Goods weighing 13 kg must not slide off the long side of a rack's lower shelf when the robot under it brakes, and this guard stops them. It spans two round posts of 25 mm diameter with 1.5 mm walls, 688 mm apart, which may be drilled to receive it; its axis lies 33.5 mm above the shelf, where 25 mm must stay free for a cleaning cloth. A second guard of 10 mm enters each post at the same height, square to this one, and ends 8.5 mm from the post's axis. Allow for 50 N at mid-span, daily disinfectant and 400 pieces a year.

A round bar is easy to wipe and has no edge to tear a wrapped pack. At 10 mm diameter it leaves 28.5 mm above the shelf for the cloth.

With its ends welded, 50 N in the middle gives 50 × 663 / 8 = 4.1 Nm. A tube with a 2.5 mm wall has a section modulus of 92 mm³, so it sees 45 MPa. A solid bar would be only 7% stronger and a third heavier.

The length is 671 mm, which lets each end 4 mm into its post. That is enough to pass the 1.5 mm wall and hold the rail for welding. The tip stops 8.5 mm from the post's axis, about 5 mm clear of the second guard. It is 304 tube, sawn square, with nothing else to machine.

The part in build123d (millimetres):

```python
"""Long rail."""

from build123d import *

POST_X = 344
POST_D = 25
RAIL_D = 10
RAIL_WALL = 2.5
RAIL_SET = 4


def level(z):
    return Plane.XY.offset(z)


def pads(plane, spots, d, height, mode=Mode.ADD):
    with BuildSketch(plane) as sketch:
        with Locations(*spots):
            Circle(d / 2)
    extrude(sketch.sketch, amount=height, mode=mode)


def holes(plane, spots, d, depth):
    pads(plane, spots, d, -depth, Mode.SUBTRACT)


def rail_length(half):
    return 2 * (half - POST_D / 2 + RAIL_SET)


half = POST_X

with BuildPart() as rail:
    pads(level(-rail_length(half) / 2), [(0, 0)], RAIL_D, rail_length(half))
    holes(level(rail_length(half) / 2), [(0, 0)], RAIL_D - 2 * RAIL_WALL, rail_length(half))

result = rail.part
```
